We need the upper left side panel of a mower's body, between the wheel arch and the nose. The body floats on rubber and acts as the bumper, so a crash can send 240 N through it.

From the ground under the drive axle's middle (x forward, y left, z up, mm), the panel ends at four flat joints: x = 214 and 412, y = 98 and z = 130.

Neighbours' outer edges, as about (y, z):
- at x = 214: (98, 257), (119, 257), (180, 243), (221, 247), (260, 219), (269, 169), (277, 130)
- at x = 412: (98, 242), (115, 252), (138, 252), (178, 231), (195, 167), (206, 160), (226, 130)

Dowels, 4 mm: (214, 256, 190), (412, 160, 232), (240, 98, 253), (374, 98, 244), (238, 267, 130), (382, 232, 130).

It stands in sun and rain and is painted white. Yearly: 40.

Two quite different edge profiles have to flow into each other over 198 mm. I carry each crease forward on a smooth curve, so the shoulder moves inward while the dip beside the deck fades out.

The skin is 3 mm ASA, for sun and paint, printed standing on its rear joint. At this volume a print avoids a mould, and the flanges grow with the skin. Only the front joint's flange, a flat ledge at the top of the print, needs support under it.

Every joint has a 4 mm thick flange inside the skin. On flat stretches it stands in 9 to 10 mm. This gives the adhesive more width and leaves room for blind dowel holes, 3.2 mm deep. Even on the skin's own 3 mm edge along y = 98, a 240 N crash gives only 240 / 594 = 0.4 MPa of shear.

The outermost corner is cut back by 0.4 mm, so it doesn't end in a feather edge.

The part in CadQuery (millimetres):

```python
"""Left flank."""

import cadquery as cq

DOWEL_D = 4
WALL, FLANGE_T, FLANGE_SHIFT = 3, 4, (-5, -9, -10)  # the flanges stand in from the wall by this much
HEM_Z = 44
HULL = [
    (-120, 171, (116, 171), (140, 190), (236, 200), (262, 186), (270, 160), (272, 120), (273, 100), (274, 82), (275, 72), (275, 60), 276),
    (-95, 180, (117, 181), (140, 203), (240, 216), (264, 200), (271, 162), (273, 120), (274, 100), (275, 82), (276, 72), (276, 60), 276),
    (-40, 200, (116, 201), (138, 217), (254, 250), (270, 228), (274, 166), (275, 122), (276, 100), (276, 82), (277, 72), (277, 60), 277),
    (20, 220, (112, 221), (134, 229), (268, 262), (276, 240), (277, 170), (277, 124), (278, 102), (278, 82), (278, 72), (278, 60), 278),
    (60, 230, (108, 230), (132, 233), (272, 259), (278, 240), (279, 173), (279, 126), (279, 106), (279, 82), (279, 72), (279, 60), 279),
    (100, 238, (104, 238), (130, 239), (268, 251), (276, 232), (279, 177), (279, 131), (279, 112), (279, 82), (279, 72), (279, 60), 279),
    (150, 247, (104, 247), (130, 247), (252, 247), (261, 240), (278, 190), (279, 146), (280, 123), (280, 82), (280, 73), (280, 60), 280),
    (200, 256, (104, 256), (130, 255), (219, 250), (229, 245), (265, 215), (272, 165), (278, 133), (280, 92), (282, 86), (284, 66), 283),
    (250, 260, (104, 260), (130, 260), (191, 256), (201, 253), (246, 227), (257, 177), (268, 155), (275, 121), (287, 103), (293, 76), 290),
    (300, 260, (103, 259), (128, 260), (170, 260), (181, 259), (226, 236), (240, 179), (251, 168), (262, 144), (283, 120), (296, 90), 288),
    (350, 255, (102, 254), (124, 258), (152, 260), (163, 259), (206, 239), (221, 176), (231, 169), (244, 147), (266, 127), (283, 104), 277),
    (400, 245, (100, 245), (117, 253), (133, 255), (143, 255), (184, 233), (200, 169), (211, 162), (223, 141), (243, 123), (261, 102), 255),
    (440, 236, (96, 235), (107, 251), (117, 250), (126, 246), (165, 226), (182, 162), (195, 153), (207, 130), (224, 113), (239, 95), 231),
    (480, 210, (70, 209), (90, 240), (100, 238), (109, 233), (144, 214), (164, 152), (177, 142), (189, 117), (202, 102), (213, 86), 204),
    (520, 164, (30, 164), (76, 221), (84, 220), (91, 216), (123, 199), (143, 140), (157, 129), (168, 104), (178, 91), (186, 76), 180),
    (545, 138, (9, 138), (70, 197), (77, 200), (84, 200), (109, 186), (129, 132), (143, 120), (154, 95), (162, 84), (168, 72), 163),
    (565, 122, (6, 122), (64, 170), (72, 177), (80, 180), (98, 170), (118, 125), (131, 112), (142, 88), (150, 78), (155, 68), 150),
]
SCOOP = [
    (10, (100, 230), (135, 228), (185, 228), (235, 246), (290, 285)),
    (50, (96, 234), (135, 226), (185, 218), (235, 238), (290, 277)),
    (100, (96, 243), (140, 229), (190, 214), (235, 230), (290, 274)),
    (150, (96, 252), (140, 237), (188, 225), (230, 234), (290, 274)),
    (200, (96, 262), (140, 248), (182, 239), (220, 243), (280, 272)),
    (245, (96, 274), (140, 258), (176, 251), (210, 253), (265, 276)),
    (290, (96, 290), (140, 274), (172, 266), (205, 269), (255, 288)),
]
SEAM_X, SEAM_Y, SEAM_Z = (214, 412), 98, 130
SEAM_PINS = [(256, 190), (160, 232)]  # (y, z) at each SEAM_X
SIDE_PINS = [(240, 253), (374, 244)]  # (x, z) at SEAM_Y
LEVEL_PINS = [(238, 267), (382, 232)]  # (x, y) at SEAM_Z
SEAM_PIN_L, BLUNT = 6, 0.4
UPPER = 320


def slab(x, y, z):
    """A block between the limits x, y and z."""
    return cq.Workplane(origin=(x[0], y[0], z[0])).box(x[1] - x[0], y[1] - y[0], z[1] - z[0], centered=False)


def dowel_holes(length):
    """The blind holes for a dowel on both sides of a seam at z = 0, with their lead-ins."""
    r, deep = DOWEL_D / 2 + 0.1, length / 2 + 0.2
    half = [(r + 0.5, 0.1), (r, 0.6), (r, deep), (0, deep)]
    section = [*((a, -z) for a, z in half[::-1]), *half]
    return cq.Workplane("XZ").polyline(section).close().revolve(360, (0, 0, 0), (0, 1, 0))


def eased(rows, step=20):
    """Rows at even steps of x, on curves that pass through the given rows and never overshoot them."""
    flat = [[v for item in row for v in (item if isinstance(item, tuple) else (item,))] for row in rows]
    rates = [[(v - u) / (b[0] - a[0]) for u, v in zip(a, b)] for a, b in zip(flat, flat[1:])]
    slopes = [rates[0], *([2 * p * q / (p + q) if p * q > 0 else 0 for p, q in zip(a, b)] for a, b in zip(rates, rates[1:])), rates[-1]]
    count, out = round((flat[-1][0] - flat[0][0]) / step), []
    for i in range(count + 1):
        x = flat[0][0] + (flat[-1][0] - flat[0][0]) * i / count
        k = max(j for j in range(len(flat) - 1) if flat[j][0] <= x)
        h = flat[k + 1][0] - flat[k][0]
        t = (x - flat[k][0]) / h
        out.append([(1 + 2 * t) * (1 - t) ** 2 * a + t * (1 - t) ** 2 * h * p + t * t * (3 - 2 * t) * b + t * t * (t - 1) * h * q
                    for a, b, p, q in zip(flat[k], flat[k + 1], slopes[k], slopes[k + 1])])
    return out


def sunk(net, depth):
    """A net of section points moved depth into the body; each point stays in its section."""
    out = []
    for k, row in enumerate(net):
        before, after, moved = net[max(k - 1, 0)], net[min(k + 1, len(net) - 1)], []
        for i, point in enumerate(row):
            normals = [(b - a).cross(after[i] - before[i]).normalized() for a, b in zip(row[max(i - 1, 0):i + 1], row[max(i, 1):i + 2])]
            way = sum(normals, cq.Vector(0, 0, 0))
            way = cq.Vector(0, way.y if i else 0, way.z).normalized()
            moved.append(point + way * (depth * len(normals) / sum(way.dot(n) for n in normals)))
        out.append(moved)
    return out


def lines(points):
    return [cq.Edge.makeLine(a, b) for a, b in zip(points, points[1:])]


def curve(points):
    return cq.Edge.makeSpline(points, parameters=list(range(len(points))))


def hull(wall):
    """The creased body from tail to nose; with a wall, the room inside it."""
    net = [[cq.Vector(r[0], 0, r[1]), *(cq.Vector(r[0], y, z) for y, z in zip(r[2:-1:2], r[3:-1:2])), cq.Vector(r[0], r[-1], HEM_Z)]
           for r in eased(HULL)]
    sections = []
    for top, *creases, bulge, hem in sunk(net, wall) if wall else net:
        closing = [cq.Vector(top.x, hem.y, HEM_Z - wall), cq.Vector(top.x, -wall, HEM_Z - wall), cq.Vector(top.x, -wall, top.z)]
        sections.append(cq.Wire.assembleEdges([*lines(closing + creases), cq.Edge.makeBezier([creases[-1], bulge, closing[0]])]))
    return cq.Solid.makeLoft(sections)


def scoop(wall):
    """The valley between the deck and a fender."""
    sections, sky = [], 310
    for r in eased(SCOOP):
        floor = [cq.Vector(r[0], y, z - 1.1 * wall) for y, z in zip(r[1::2], r[2::2])]
        sides = lines([floor[-1], cq.Vector(r[0], floor[-1].y, sky), cq.Vector(r[0], floor[0].y, sky), floor[0]])
        sections.append(cq.Wire.assembleEdges([curve(floor), *sides]))
    return cq.Solid.makeLoft(sections)


def sculpted(wall):
    """The hull with its scoop; with a wall, the room inside."""
    return cq.Workplane(obj=hull(wall)).cut(cq.Workplane(obj=scoop(wall)))


def flanged_room():
    """The room inside the shell, less the flanges along the section's seams."""
    room = sculpted(WALL)
    rear, front = SEAM_X
    flanges = (
        slab((rear - FLANGE_T, front + FLANGE_T), (SEAM_Y - FLANGE_T, 310), (SEAM_Z - FLANGE_T, 300))
        .cut(slab((rear + FLANGE_T, front - FLANGE_T), (SEAM_Y + FLANGE_T, 320), (SEAM_Z + FLANGE_T, 310)))
        .cut(room.translate(FLANGE_SHIFT))
    )
    return room.cut(flanges)


# one printed section of the left side, from its level seam up
section = (
    slab(SEAM_X, (SEAM_Y, UPPER), (SEAM_Z, UPPER))
    .intersect(sculpted(0))
    .cut(flanged_room())
)

dowel = dowel_holes(SEAM_PIN_L).val()
seams = [
    *(("YZ", (x, 0, 0), [pin]) for x, pin in zip(SEAM_X, SEAM_PINS)),
    ("XZ", (0, SEAM_Y, 0), SIDE_PINS),
    ("XY", (0, 0, SEAM_Z), LEVEL_PINS),
]
for plane, origin, pins in seams:
    holes = cq.Workplane(plane, origin=origin).pushPoints(pins).eachpoint(lambda place: dowel.moved(place), True)
    section = section.cut(holes)

# takes the point off the corner that stands out furthest
tip = section.val().BoundingBox().ymax - BLUNT
result = section.cut(slab((200, 420), (tip, UPPER), (100, UPPER)))
```
